Design the floor of a wide bathroom drawer that closes around a drain trap. Sizes run sideways from its centreline, forward from its rear end and up from its underside.

- Side walls: inner faces 363 each way. Inner front: rear face 384 forward. All three have grooves 6.5 deep, from 0.5 below datum to 12 up.
- Trap: 64 mm across, centred 201 forward, open to the rear; keep at least 10 mm clear.
- Walls standing on the floor, 16 thick, fixed from below with 4 × 40 screws: two backs, at 130 and 280 sideways, 8 forward; two walls beside the trap, at 63 sideways, 90 and 182 forward; one in front of it, at 0 sideways, 264 forward.
- Runners: 20 mm wide rails beneath, centred 351 each way.
- Release clips: 6 mm thick, each held from below by two 3.5 × 15 screws at 307 and 327 sideways, 370 forward.
- Contents 20 kg; damp; 3,000 a year.

The trap takes a bite out of the middle, so the strip in front of it must carry the span. That strip is 134 mm deep. If it alone bore 200 N, spread over the 682 mm between the rails, a 12 mm board would see 200 × 682 / 8 over 3,216 mm³, about 5 MPa. The walls above stiffen it further, so 12 mm of melamine-faced MDF is enough, and it fits the grooves. The facing leaves the cut edges bare, and in the damp they would swell: the board must be of the moisture-resistant grade, with the edges of the notch and the rear end sealed with lacquer.

The board is 738 × 390 mm, entering each groove by 6 of its 6.5 mm. The notch is 110 mm wide and 256 mm deep, which leaves 23 mm beside and in front of the trap. Its inner corners keep the router's 6 mm radius.

Nine countersunk holes take the wall screws, so their heads stay flush with the underside. Four blind pilots for the clips are 9.5 mm deep and do not break into the drawer. Every hole is made from the underside, in the same clamping as the outline.

The model, in FreeCAD:

```python
"""Drawer bottom."""

import FreeCAD as App
import Part
from FreeCAD import Vector

board = 16
groove_seat = 6
cabinet_w = 800
cabinet_half = cabinet_w / 2 - board
box_screw = (4, 40)
runner_screw = (3.5, 15)
router_r = 6
box_half = 363
box_d = 400
floor_t = 12
notch_half, notch_d = 55, 256
notch_x = notch_half + board / 2
back_screw_xs, notch_screw_ys = (130, 280), (-90, -182)
floor_screws = [(s * x, -board / 2) for s in (-1, 1) for x in back_screw_xs]
floor_screws += [(s * notch_x, y) for s in (-1, 1) for y in notch_screw_ys] + [(0, -notch_d - board / 2)]
runner_inset = 33
runner_x = cabinet_half - runner_inset
clip_t = 6
clip_screws = [(24, -370), (44, -370)]
clip_pilots = [(s * (runner_x - x), y) for s in (-1, 1) for x, y in clip_screws]


def pilot(body, points, screw, through):
    """Pilot holes for a screw that first passes through a piece so thick."""
    d, length = screw
    r = round(0.7 * d, 1) / 2
    return body.cut([Part.makeCylinder(r, length - through + 0.5, Vector(x, y, 0)) for x, y in points])


def countersink(body, points, screw):
    d = screw[0]
    for x, y in points:
        hole = Part.makeCylinder((d + 0.5) / 2, floor_t, Vector(x, y, 0))
        head = Part.makeCone(d, 0, d, Vector(x, y, 0))
        body = body.cut(hole.fuse(head))
    return body


panel_d = box_d - board + groove_seat
notch = Part.makeBox(2 * notch_half, 2 * notch_d, floor_t, Vector(-notch_half, -notch_d, 0))
upright = [e for e in notch.Edges if e.BoundBox.ZLength > floor_t / 2]
notch = notch.makeFillet(router_r, upright)
panel = Part.makeBox(
    2 * (box_half + groove_seat), panel_d, floor_t, Vector(-box_half - groove_seat, -panel_d, 0)
).cut(notch)
panel = countersink(panel, floor_screws, box_screw)
panel = pilot(panel, clip_pilots, runner_screw, clip_t)

result = panel
Part.show(result)
```
